- Last gear of a robot vacuum's main brush drive; it turns the roller, which the owner pulls off endways for cleaning.
- Datum: the gear case's motor face, on the roller's axis; the roller lies toward minus; mm.
- Driven by a nylon wheel of 30 teeth, module 0.7, shift −0.3, 20 degrees, from 5.8 to 8.8, at 19.25 between centres. The case leaves 20.5 across.
- Case: bearing bore from −4 to 2.1, where its face ends; 11.2 there, narrowing by 0.5 degrees a side to 11.1 at −4.
- Cover: face at 9, bore of 8.2 from there to 11.
- Roller: its end lies at −5.5, with a hexagonal socket 8.9 across flats and 5.2 deep.
- 1,250 rpm; 0.14 N m when the roller jams. Dust and hair at the roller's end.
- 30,000 a year.

Gear, two journals and coupling are one acetal moulding, which slides well in plastic bores and against the nylon wheel.

The centre distance gives 25 teeth of module 0.7, shifted by +0.3 to match the driving wheel. In a jam a tooth takes 0.14 / 0.00875 = 16 N over a width of 3 mm, which is modest for acetal.

The larger journal, 11 mm, faces the roller, where the load is; an 8 mm stub steadies the far end. Between the case's face and the teeth a 13 mm collar fills the gap, so the gear floats by only 0.3 mm endways.

The roller is driven by a hexagon 8.8 mm across flats. It enters the socket by 4.8 mm with 0.1 mm of play, and lets the roller slide off without tools. The shoulder behind it stays 0.2 mm from the roller's end.

A tapering 5.4 mm bore from the stub's end avoids a thick core that would sink and pull the journals out of round. It stops at −8.3, which leaves a floor of 2 mm in the hexagon's end. Run right through, it would leave a 5 mm hole there, by which dust and hair could pass through the cover into the machine whenever the roller is off.

The part in FreeCAD (millimetres):

```python
"""Brush drive gear."""

import math
import FreeCAD as App
import Part
from FreeCAD import Vector

DRAFT = 1
BACKLASH, FACE, STACK, LEVEL = 0.16, 3, 6.6, 2.2  # LEVEL: where the gears begin, from the motor's face
BRUSH_WHEEL = (25, 0.7, 0.3)
CASE_DEEP = 11
CORE_ENDS = (-103, 106.5)
BRUSH_CASE_X = 112
BRUSH_HEX = 8.8
BRUSH_JOURNAL = 11
BRUSH_ENGAGE = 4.8


def polar(r, angle):
    return Vector(r * math.cos(math.radians(angle)), r * math.sin(math.radians(angle)), 0)


def slope(angle):
    return math.tan(math.radians(angle))


def tip(gear):
    return gear[1] * (gear[0] / 2 + 1 + gear[2])


def hexagon(flats):
    corner = flats / 2 / math.cos(math.radians(30))
    return Part.Face(Part.makePolygon([polar(corner, k * 60) for k in (0, 1, 2, 3, 4, 5, 0)]))


def teeth(gear):
    """An involute spur gear of 20 degrees with fully rounded roots, and a tooth on +x."""
    count, module, shift = gear
    pressure = math.radians(20)
    pitch, top = module * count / 2, tip(gear)
    base, root = pitch * math.cos(pressure), top - 2.25 * module
    half = (module * (math.pi / 2 + 2 * shift * math.tan(pressure)) - BACKLASH / 2) / (2 * pitch) + math.tan(pressure) - pressure
    low = max(base, root + module / 2)
    flank = []
    for r in (low, (low + top) / 2, top):
        a = math.acos(base / r)
        flank.append((r, math.degrees(half - math.tan(a) + a)))
    edges = []
    for k in range(count):
        up, down = [[polar(r, k * 360 / count + way * a) for r, a in flank] for way in (-1, 1)]
        gap = down[0], polar(root, (k + 0.5) * 360 / count), polar(low, (k + 1) * 360 / count - flank[0][1])
        edges += [
            Part.Arc(*up).toShape(),
            Part.LineSegment(up[2], down[2]).toShape(),
            Part.Arc(*down[::-1]).toShape(),
            Part.Arc(*gap).toShape(),
        ]
    return Part.Face(Part.Wire(edges))


def prism(face, z0, z1):
    """Solid that has the face's outline from z0 to z1."""
    return face.translated(Vector(0, 0, z0)).extrude(Vector(0, 0, z1 - z0))


def rounds(d, z0, z1, draft=DRAFT):
    """Round solid of diameter d at z0 that narrows toward z1 by the draft."""
    long, way = abs(z1 - z0), Vector(0, 0, math.copysign(1, z1 - z0))
    if draft:
        return Part.makeCone(d / 2, d / 2 - long * slope(draft), long, Vector(0, 0, z0), way)
    return Part.makeCylinder(d / 2, long, Vector(0, 0, z0), way)


def make_brush_drive_gear():
    """Output gear with the hexagon that turns the roller; z = 0 is the motor's face."""
    shoulder = CORE_ENDS[1] + 0.2 - BRUSH_CASE_X
    gear = prism(teeth(BRUSH_WHEEL), LEVEL + STACK - FACE, LEVEL + STACK)
    gear = gear.multiFuse([
        rounds(8, LEVEL + STACK, CASE_DEEP, draft=0),
        rounds(13, LEVEL + STACK - FACE, LEVEL),
        rounds(BRUSH_JOURNAL, LEVEL, shoulder, draft=0.5),
        prism(hexagon(BRUSH_HEX), shoulder, shoulder - 0.2 - BRUSH_ENGAGE),
    ]).removeSplitter()
    return gear.cut(rounds(5.4, CASE_DEEP, shoulder - 3, draft=0.5))  # blind: the hexagon's end keeps dust out of the machine


result = make_brush_drive_gear()
Part.show(result)
```
